Some customers connect a diffusion pump to a KF40 backing line through an adapter. This is the adapter's flange on the pump's side. Distances are from the sealing face.
- Pump flange: 127 mm outside, four 16 mm holes on 98.4 mm, M12 bolts with 27 mm washers. It carries an O-ring in a groove from 59.2 to 72.8 mm diameter, cut for a flat counterface.
- A loose baffle hangs in the pump flange's 46.8 mm bore from a strip 55 mm long, which lies 0.3 mm below the face. The adapter must keep it in when the pump ships upside down, with 5 g knocks.
- Adapter tube: copper, 38.1 mm outside and 35.1 mm bore, on the axis, ends at 6 mm.
- Up to 0.5 Torr and silicone oil vapour inside, 1 bar outside.
- One per pump, 400 a year.

The groove is in the pump's flange, so this face stays flat; a second groove would take away the O-ring's squeeze. The flat face has another use. Its bore is only 35.1 mm, so it covers the baffle's 55 mm strip by 10 mm at each end and shuts it in during shipping.

It is turned from 304 bar to 127 mm outside and 14 mm thick, and drilled with the pump's hole pattern. Stainless gives the O-ring a hard face that does not corrode, and it can be silver brazed to the copper tube.

The tube enters a socket from the back, 8 mm deep and 38.2 mm wide. That leaves 0.05 mm a side for the braze to fill. The tube stops on a shoulder 6 mm behind the sealing face, and its bore runs on through the flange without a step.

CAD program (FreeCAD, mm):

```python
"""Adapter flange."""

import math

import FreeCAD as App
import Part
from FreeCAD import Vector

PLAY = 0.1  # on the diameter of the braze socket
FLANGE_D = 127
FLANGE_PCD = 98.4
FLANGE_HOLE = 16
FLANGE_HOLES = 4
FLANGE_SOCKET = 8
ADAPTER_T, ADAPTER_TUBE, ADAPTER_WALL = 14, 38.1, 1.5
ADAPTER_BORE = ADAPTER_TUBE - 2 * ADAPTER_WALL

d = FLANGE_D
thickness = ADAPTER_T
bore = ADAPTER_BORE
socket_d = ADAPTER_TUBE + PLAY
socket = FLANGE_SOCKET
circle = FLANGE_PCD
hole = FLANGE_HOLE
holes = FLANGE_HOLES

flange = Part.makeCylinder(d / 2, thickness)
rims = [e for e in flange.Edges if isinstance(e.Curve, Part.Circle)]
flange = flange.makeChamfer(0.8, rims)

cutters = [
    Part.makeCylinder(bore / 2, thickness + 2, Vector(0, 0, -1)),
    Part.makeCylinder(socket_d / 2, socket + 1, Vector(0, 0, thickness - socket)),
]
for i in range(holes):
    angle = math.radians(180 / holes + i * 360 / holes)
    x = circle / 2 * math.cos(angle)
    y = circle / 2 * math.sin(angle)
    cutters.append(Part.makeCylinder(hole / 2, thickness + 2, Vector(x, y, -1)))

result = flange.cut(cutters).removeSplitter()
Part.show(result)
```
